- Joins a crate clamp to a palletizing robot's tool flange, always in the same position.
- Datum: centre of the flange's face; x along the clamp's stroke, z up.
- Flange, above: ISO 9409-1-125-6-M10, 160 mm across, 22 mm thick, six M10 threads on a 125 mm circle from 30°, a 10 mm dowel hole at (62.5, 0), and an 80 mm recess 8 mm deep.
- A steel centring ring fills that recess. Its lower part is 85 mm across and is pressed into this piece.
- Clamp, below: two slotted rails, 50 mm wide, along x at y = ±125, from x = −375 to 245. Their tops lie at z = −15, and M8 nuts slide in their slots.
- Hanging load: 27 kg of clamp and a 60 kg crate.
- Hot, dusty air; hands touch it at tool changes.
- 400 pieces a year.

The gap between flange and rails is 15 mm, so a flat plate fills it. 6061-T6 keeps weight off the robot's payload. The outline is cut by laser, the holes are drilled and reamed, and the ring's seat is bored.

- **Outline:** 320 × 310 mm. It covers both rails and lets their M8 screws stand 270 mm apart, at x = −185 and 85, which steadies the clamp against tipping.
- **Strength:** half the load, 427 N, acts 62 mm outside the flange's screws. That is 27 N m on a section of about 11.6 cm³, or 2.3 MPa, so quick stops leave ample margin.
- **Position:** the ring centres the clamp and the reamed dowel hole sets its angle. The six M10 holes have 1 mm of room and only clamp.
- **Edges:** chamfered 0.5 mm on both sides for the fitter's hands.

Powder coating protects the free faces. Before coating, mask the ring's seat, all holes, the 160 mm circle under the flange, the two 50 mm strips on the rails and the rings under the screw heads. A coat is nearly 0.1 mm thick: it would spoil the fits of ring and dowel, and between clamped faces it would creep in the heat and let the screws slacken.

The model, in build123d:

```python
"""Adapter plate."""

import math
from collections import namedtuple
from build123d import *

Holes = namedtuple("Holes", "name face points d depth kind through cast", defaults=("drill", False, 0))


def polar(radius, angle):
    return Vector(radius * math.cos(math.radians(angle)), radius * math.sin(math.radians(angle)))


def ring(diameter, count, start=0, at=(0, 0)):
    return [Vector(at) + polar(diameter / 2, start + 360 * k / count) for k in range(count)]


def facing(axis, at):
    """A face square to an axis, as (way out of the metal, its plane). Points on it are (x, y), (x, z) or (y, z), from either side."""
    plane = {"X": Plane.YZ.offset(at), "Y": Plane.XZ.offset(-at), "Z": Plane.XY.offset(at)}[axis[1]]
    return Vector(*(float(axis[0] + "1") * (axis[1] == name) for name in "XYZ")), plane


def mouths(holes, out=0):
    """A place at each hole of a group, z out of the metal."""
    way, plane = holes.face
    return [Location(Plane(plane.from_local_coords(Vector(p)) + way * out, x_dir=plane.x_dir, z_dir=way)) for p in holes.points]


CENTRE = [(0, 0)]
LEAD_IN = 1
EDGE_BREAK = 0.5
PITCH = {3: 0.5, 4: 0.7, 5: 0.8, 6: 1, 8: 1.25, 10: 1.5, 12: 1.75, 16: 2, 20: 2.5, 24: 3}
CLEAR = {3: 3.4, 4: 4.5, 5: 5.5, 6: 6.6, 8: 9, 10: 11, 12: 13.5, 16: 17.5, 20: 22}
SINK = 2.24  # head of an ISO 10642 screw, in diameters
DOWEL = (10, 24)
TOOL_CIRCLE = 125
FLANGE_HEIGHT = 22
TOOL_SCREWS = Holes("tool screws", facing("-Z", 0), ring(TOOL_CIRCLE, 6, 30), 10, FLANGE_HEIGHT, "tap", True)
TOOL_DOWEL = Holes("tool dowel", facing("-Z", 0), [(TOOL_CIRCLE / 2, 0)], DOWEL[0], FLANGE_HEIGHT, "ream", True)
ADAPTER = (-210, 110, -155, 155)
PLATE = 15
RAIL_Y = 125
RING_SEAT = 85


def plate_holes(name, points, screw, sunk=False):
    """Holes through one of the clamp's plates, which lie under z = 0; countersinks are on the underside."""
    return Holes(name, facing("-Z", -PLATE), points, screw, PLATE, "sink", True) if sunk else Holes(name, facing("+Z", 0), points, CLEAR[screw], PLATE, through=True)


ADAPTER_SCREWS = plate_holes("rail screws", [(x, y) for x in (-185, 85) for y in (-RAIL_Y, RAIL_Y)], 8)
ADAPTER_HOLES = [ADAPTER_SCREWS, plate_holes("flange screws", TOOL_SCREWS.points, 10), Holes("dowel", facing("+Z", 0), TOOL_DOWEL.points, DOWEL[0], PLATE, "ream", True),
                 Holes("centring ring", facing("+Z", 0), CENTRE, RING_SEAT, PLATE, "bore", True, RING_SEAT - 8)]


def drill(*groups):
    """Cuts groups of holes. A blind thread has three pitches of tap drill under it, and a bore its lead-in."""
    tools = []
    for holes in groups:
        r, depth = holes.d / 2, holes.depth + 2 * holes.through
        steps = [(r, 0), (r, -depth)]
        if holes.kind == "tap" and not holes.through:
            pitch = PITCH[holes.d]
            steps += [(r - pitch / 2, -depth), (r - pitch / 2, -depth - 3 * pitch)]
        elif holes.kind == "bore":
            steps[:1] = [(r + LEAD_IN, 0), (r, -LEAD_IN)]
        elif holes.kind == "sink":
            steps = [(SINK * r, 0), (CLEAR[holes.d] / 2, CLEAR[holes.d] / 2 - SINK * r), (CLEAR[holes.d] / 2, -depth)]
        tool = Solid.revolve(Plane.XZ * Face(Wire.make_polygon([(0, steps[0][1]), *steps, (0, steps[-1][1])])), 360, Axis.Z)
        tools += [mouth * tool for mouth in mouths(holes)]
    if tools:
        add(tools, mode=Mode.SUBTRACT)


def outline(points, radius=0):
    """A polygon with round corners."""
    points = [Vector(p) for p in points]
    clockwise = sum(a.cross(b).Z for a, b in zip(points, points[1:] + points[:1])) < 0
    with BuildSketch() as sketch:
        Polygon(*(points[::-1] if clockwise else points), align=None)
        if radius:
            fillet(sketch.vertices(), radius)
    return sketch.sketch


def strip_face(x0, x1, y0, y1):
    return outline([(x0, y0), (x1, y0), (x1, y1), (x0, y1)], 8)


with BuildPart() as part:
    extrude(strip_face(*ADAPTER), -PLATE)
    chamfer(part.edges().filter_by(Plane.XY), EDGE_BREAK)
    drill(*ADAPTER_HOLES)

result = part.part
```
